A desk webcam shows its state by a lit line on the front of its round turntable. This part covers the line and belongs to the outer surface.

- The turntable is a cone: radius 26.55 mm at 33.25 mm above the desk, narrowing upward by 5° a side. Its wall is 2 mm thick.
- A light guide, 32 mm wide and 1.2 mm thick, comes through the wall at that height and ends behind this part.
- The pocket in the wall will be cut to suit this part, and some wall must remain behind it.
- Plain wall is available from 28.5 to 37.5 mm above the desk.
- The line must be visible when lit and hidden when dark.
- Fingers touch it and parcels get dropped.
- 100,000 pieces a year.

Polycarbonate resists knocks better than acrylic, and a dark clear tint lets the lit line through while hiding the slot when the light is off. At this volume the part is injection moulded.

Both faces follow the turntable's cone, so the window lies flush and is 1 mm thick throughout. That uses half of the 2 mm wall; the other half stays behind it as a shelf for adhesive.

The outline is 38.2 × 7.2 mm, seen from the front. It reaches 3.1 mm past each end of the light guide and 3 mm above and below it, which is the width of the bonded border. It spans 29.65 to 36.85 mm above the desk, inside the plain wall. The corners have a 1.3 mm radius. All edges run straight from front to back, so the mould opens forward without slides.

The part in CadQuery (millimetres):

```python
"""Light window."""

import math
import cadquery as cq

BASE_R = 29
CONE = 5  # degrees a side: the turntable's taper
SEAM_Z = 5.2
TABLE_Z = 27
SHOULDER_Z = 40.2
WINDOW_W, WINDOW_H, WINDOW_Z, WINDOW_CORNER = 38.2, 7.2, 33.25, 1.3
WINDOW_T = 1


def tan(degrees):
    return math.tan(math.radians(degrees))


def cone_r(z):
    return BASE_R - tan(CONE) * (z - SEAM_Z)


def cone_band(inner, outer, z0, z1):
    """A ring between two offsets from the outer cone."""
    return (
        cq.Workplane("XZ")
        .polyline([
            (cone_r(z0) + inner, z0),
            (cone_r(z0) + outer, z0),
            (cone_r(z1) + outer, z1),
            (cone_r(z1) + inner, z1),
        ])
        .close()
        .revolve(360, (0, 0, 0), (0, 1, 0))
    )


gap = 0
inner = -WINDOW_T
outer = 0

plate = (
    cq.Workplane("XZ", origin=(0, 0, WINDOW_Z))
    .rect(WINDOW_W + 2 * gap, WINDOW_H + 2 * gap)
    .extrude(BASE_R + 2)
    .edges("|Y")
    .fillet(WINDOW_CORNER + gap)
    .intersect(cone_band(inner, outer, TABLE_Z, SHOULDER_Z))
)

result = plate
```
